The nozzle end of a spinning satellite must be protected from the heat of its rocket motor. Design the outer sheet of that protection; a 3 mm insulating blanket of 0.44 kg is bonded under it.

1. It lies on 48 posts with M3 threads. Measured from the spin axis, 12 stand at 262 mm radius and 12 at 460 mm, at 3° and every 30° on. Another 24 stand at 650 mm, at 10.5° and every 15° on.
2. In the middle it surrounds a 476 mm tube with a strap 1.5 mm thick. Outside, it sits within a drum of 1,366.8 mm bore.
3. Four 3 mm cables rise through it at 247 mm radius, at 40°, 130°, 220° and 310°.
4. Launch gives 12 g along the axis.
5. The outer posts also serve as seats for small balance weights.
6. Make two a year.

The sheet faces a hot nozzle but carries almost nothing. Titanium grade 2 melts about 1,000 °C above aluminium and conducts heat poorly, so 0.3 mm foil will do. It weighs 1.27 m² × 0.3 mm × 4.51 g/cm³ = 1.7 kg. With its blanket it pulls with about 250 N at 12 g, or 5 N a post.

Foil this thin has no stiffness of its own; the posts hold it flat, at most 170 mm apart round the rim. The ring runs from 243.3 to 680.9 mm radius. That leaves 3.8 mm to the strap and 2.5 mm to the drum.

Holes of 3.4 mm take the M3 screws. The four cable openings are 12 mm across and break into the inner edge. Everything lies in one plane, so the piece needs no bending. But it is 1,362 mm across, and titanium this thin is seldom sold wider than about 1.2 m. Two strips 700 mm wide are therefore lapped by 10 mm and seam-welded, and the ring is laser cut from that blank. The weld lies on the diameter from 18° to 198°, where it passes at least 60 mm from every hole.

CAD program (build123d, mm):

```python
"""Heat shield. Titanium foil on 48 posts, with the aft blanket bonded under it."""

from math import cos, radians, sin
from build123d import *

FOIL = 0.3
T_THIN = 0.61
T_PANEL = T_THIN
CORE_CLEAR = 12
CLEAR = {3: 3.4, 4: 4.5, 5: 5.5, 8: 9}
DRUM_R = 685
CELL_T = 1
SKIN_R = DRUM_R - CELL_T
HOOP_R = SKIN_R - T_PANEL
REPEATER_BAYS = (288, 108)
TUBE_R = 238
STRAP_ROOM = 5
BOLTS = [18 + 30 * k for k in range(12)]
BETWEEN_BOLTS, BESIDE_BOLTS = [at + 15 for at in BOLTS], [at + side * 7.5 for at in BOLTS for side in (-1, 1)]
DECK_R0 = TUBE_R + 0.3
DECK_R1 = HOOP_R - 0.5
SHIELD_R0 = DECK_R0 + STRAP_ROOM
SHIELD_R1 = DECK_R1 - 2
SHIELD_RIM_R = 650
SHIELD_POSTS = [(r, at) for r in (262, 460) for at in BETWEEN_BOLTS] + [(SHIELD_RIM_R, at) for at in BESIDE_BOLTS]
AFT_BAY = REPEATER_BAYS[1]
AFT_WHIPS = (30, 120, -60, -150)
Z_AFT_WHIP = 1450
WHIP_BASE_PLUG = (20, 0, 7)
AFT_LEAD_X = 34


def polar(r, at, z=0):
    return Vector(r * cos(radians(at)), r * sin(radians(at)), z)


def radial(at, r, z):
    """On a cylinder: Z points outward, Y up."""
    return Plane(polar(r, at, z), x_dir=polar(1, at + 90), z_dir=polar(1, at)).location


def on(parents, children):
    return [a * b for a in parents for b in children]


def level(z, places):
    return [Pos(at.position.X, at.position.Y, z) for at in places]


def discs(*patterns):
    """Round openings: (diameter, places)."""
    with BuildSketch() as sketch:
        for d, places in patterns:
            with Locations(*level(0, places)):
                Circle(d / 2)
    return sketch.sketch


AFT_FEEDS = [radial(AFT_BAY + at, TUBE_R, Z_AFT_WHIP) * Rot(0, 0, 180) for at in AFT_WHIPS]
AFT_LEADS = on(AFT_FEEDS, [Pos(AFT_LEAD_X, *WHIP_BASE_PLUG[1:])])
SHIELD_FIXINGS = [Pos(polar(*spot)) for spot in SHIELD_POSTS]
r0 = SHIELD_R0
r1 = SHIELD_R1
t = FOIL
openings = discs((CLEAR[3], SHIELD_FIXINGS), (CORE_CLEAR, AFT_LEADS))

with BuildPart() as ring:
    with BuildSketch():
        Circle(r1)
        Circle(r0, mode=Mode.SUBTRACT)
        add(openings, mode=Mode.SUBTRACT)
    extrude(amount=t)

result = ring.part
```
